Inside a robotic thumb's base a small motor drives a worm through two spur gears, and one part has to hold the motor and the worm's near bearing at the right distance. Measure from the worm's middle, z along its axis toward the gears, x toward the motor. The carrier's end face is at z 11.6 mm, with M2 threads at (4, 6.3) and (−5.8, 4.7) and 2 mm dowel holes at (−1, 6.6) and (−8.6, 8.4). The bearing is 3 × 8 × 3 mm and starts at that face. The gears, 25 teeth of module 0.4 each, occupy z 15.7 to 17.7. The motor is 10 mm across, with a 2 mm shaft 4.5 mm long and two M1.6 face threads 7 mm apart. The worm pushes with up to 83 N along its axis. Grease is present; 400 are needed a year.

Two equal gears of module 0.4 and 25 teeth need their axes 10 mm apart, so the bearing seat and the motor's seat belong in one piece. I mill it from 7075-T6, 3.8 mm thick. That fills the space from the carrier's face to 0.3 mm below the gears.

The bearing's seat is 8.02 mm wide and 3 mm deep. The ring is bonded in, as a press fit would close the play of so thin a ring. Behind it a 6 mm hole leaves a 0.8 mm lip that backs the outer ring against the worm's thrust.

The motor is sunk 1.6 mm into the plate, so that its shaft ends level with the gear's far side. That leaves a 2.2 mm floor, with the M1.6 heads sunk 1.2 mm to stay clear of the gear above.

The outline is a narrow strap round the two seats, with a web out to the screws and dowels. The dowels fix the worm's position; the screws only clamp.

CAD program (build123d, mm):

```python
"""Swing plate."""

from math import acos, atan2, cos, degrees, dist, radians, sin, tan
from typing import NamedTuple
from build123d import *

PIN = 2
GAP = 0.1
MOTOR_D = 10
MOTOR_SCREWS = 7
MOTOR_SINK = 1.2
SPUR_M = 0.4
SPUR_Z = 25
SPUR_APART = SPUR_M * SPUR_Z
WORM_SPAN = 11.6
WORM_PLATE_T = 3.8
WORM_MOTOR = 13.2
SWING_SCREWS = [(4, 6.3), (-5.8, 4.7)]
SWING_DOWELS = [(-1, 6.6), (-8.6, 8.4)]
BEARINGS = {"Worm bearing": (3, 8, 3), "Swing bearing": (6, 10, 3), "Turn bearing": (10, 19, 5)}  # 693, MR106, 6800
BONDED = ("Worm bearing", "Turn bearing")  # a press would close the play of their thin rings
SEATS = {kind: (bore + 0.004, outside + (0.02 if kind in BONDED else -0.007), width) for kind, (bore, outside, width) in BEARINGS.items()}  # k5 journals; bored seats, M7, or G7 where bonded
ADD = Mode.ADD
CUT = Mode.SUBTRACT
Z = Vector(0, 0, 1)
PITCH = {1.6: 0.35, 2: 0.4, 2.5: 0.45, 3: 0.5, 4: 0.7, 8: 1}


def turned(p, angle):
    a = radians(angle)
    return p[0] * cos(a) - p[1] * sin(a), p[0] * sin(a) + p[1] * cos(a)


def plus(p, q, times=1):
    return p[0] + times * q[0], p[1] + times * q[1]


def outline(*corners):
    """A polygon; a third number rounds that corner."""
    points = [c[:2] for c in corners]
    clockwise = sum(a[0] * b[1] - a[1] * b[0] for a, b in zip(points, points[1:] + points[:1])) < 0
    with BuildSketch() as shape:
        Polygon(*(points[::-1] if clockwise else points), align=None)
        for u, v, radius in (c for c in corners if len(c) == 3):
            fillet(shape.vertices().sort_by_distance((u, v, 0))[0], radius)
    return shape.sketch


def strap(*eyes):
    """Circles (u, v, radius), each joined to the next by its tangents."""
    with BuildSketch() as shape:
        for u, v, radius in eyes:
            with Locations((u, v)):
                Circle(radius)
        for a, b in zip(eyes, eyes[1:]):
            way, off = degrees(atan2(b[1] - a[1], b[0] - a[0])), degrees(acos((a[2] - b[2]) / dist(a[:2], b[:2])))
            add(outline(*(plus(e, turned((e[2], 0), way + s * off)) for e, s in ((a, -1), (b, -1), (b, 1), (a, 1)))))
    return shape.sketch


def along_z(sketch, z0, z1, mode=ADD, at=Location()):
    """Extrudes an (x, y) sketch, in the frame at."""
    extrude(at * Pos(0, 0, z0) * sketch, z1 - z0, dir=at.z_axis.direction, mode=mode)


def lathe(*corners, mode=ADD, at=Location()):
    """Revolves an (r, z) outline about the z of the frame at."""
    return revolve(at * (Plane.XZ * outline(*corners)), at.z_axis, mode=mode)


class Bore(NamedTuple):
    """A hole from its mouth: drill, ream, tap, flat for a flat floor, or bore for a bearing's seat."""
    kind: str
    d: float
    at: tuple
    way: Vector
    depth: float
    blind: bool = False
    sink: float = 0  # diameter of a 90 degree countersink or lead-in

    @property
    def pilot(self):
        return self.d - PITCH[self.d] if self.kind == "tap" else round(self.d - 0.1, 1) if self.kind == "ream" else round(self.d) - 0.5 if self.kind == "bore" else self.d

    @property
    def drilled(self):
        return self.depth + self.blind * (2 * PITCH[self.d] if self.kind == "tap" else 0.6 if self.kind == "ream" else 0)


def drill(bores):
    holes = []
    for b in bores:
        r, point = b.d / 2, b.pilot / 2 * tan(radians(20))
        over = 1.2 if b.kind == "drill" else 0.1
        mouth = [(0, -over), (b.sink / 2 + over, -over), (r, b.sink / 2 - r)] if b.sink else [(0, 0), (r, 0)]
        floor = [(r, b.depth), (0, b.depth)]
        if b.blind and b.kind == "tap":
            floor = [(r, b.depth), (b.pilot / 2, b.depth), (b.pilot / 2, b.drilled), (0, b.drilled + point)]
        elif b.blind:
            floor = [(r, b.drilled), (0, b.drilled + point)]
        holes.append(lathe(*mouth, *floor, mode=Mode.PRIVATE, at=Plane(b.at, z_dir=b.way).location))
    add(holes, mode=CUT)


def bearing_seat(kind, at, way, lead_in=0.3):
    _, seat, width = SEATS[kind]
    return Bore("bore", seat, at, way, width, sink=lead_in and round(seat + 2 * lead_in, 1))


def motor_bores(at, floor):
    """Shaft hole and counterbored face screws of a gear motor whose face lies in the frame at, under a floor so thick."""
    way, spots = -at.z_axis.direction, [s * MOTOR_SCREWS / 2 for s in (1, -1)]
    point = lambda u, w: tuple((at * Pos(u, 0, w)).position)
    return [Bore("drill", 2.6, point(0, floor), way, floor), *(Bore("flat", 2.8, point(u, floor), way, MOTOR_SINK) for u in spots),
            *(Bore("drill", 1.7, point(u, floor - MOTOR_SINK), way, floor - MOTOR_SINK) for u in spots)]


def worm_plate_bores(screws, dowels):
    top = WORM_SPAN + WORM_PLATE_T
    return [*motor_bores(Pos(SPUR_APART, 0, WORM_MOTOR), top - WORM_MOTOR), bearing_seat("Worm bearing", (0, 0, WORM_SPAN), Z), Bore("drill", 6, (0, 0, WORM_SPAN), Z, WORM_PLATE_T),
            *(Bore("drill", 2.2, (*p, WORM_SPAN), Z, WORM_PLATE_T) for p in screws), *(Bore("ream", PIN, (*p, WORM_SPAN), Z, WORM_PLATE_T) for p in dowels)]


def worm_plate(screws, dowels, web):
    with BuildPart() as plate:
        along_z(strap((0, 0, 4.95), (SPUR_APART, 0, 5.9)) + web, WORM_SPAN, WORM_SPAN + WORM_PLATE_T)
        along_z(strap((SPUR_APART, 0, (MOTOR_D + GAP) / 2)), WORM_SPAN, WORM_MOTOR, CUT)
        drill(worm_plate_bores(screws, dowels))
    return plate.part


rim = [SWING_SCREWS[1], *SWING_DOWELS[::-1], SWING_SCREWS[0]]

result = worm_plate(SWING_SCREWS, SWING_DOWELS, strap((0, 0, 2.1), *((*p, 2.1) for p in rim), (SPUR_APART + 1, 3, 2.1)) + outline((0, 0), *rim, (SPUR_APART, 0)))
```
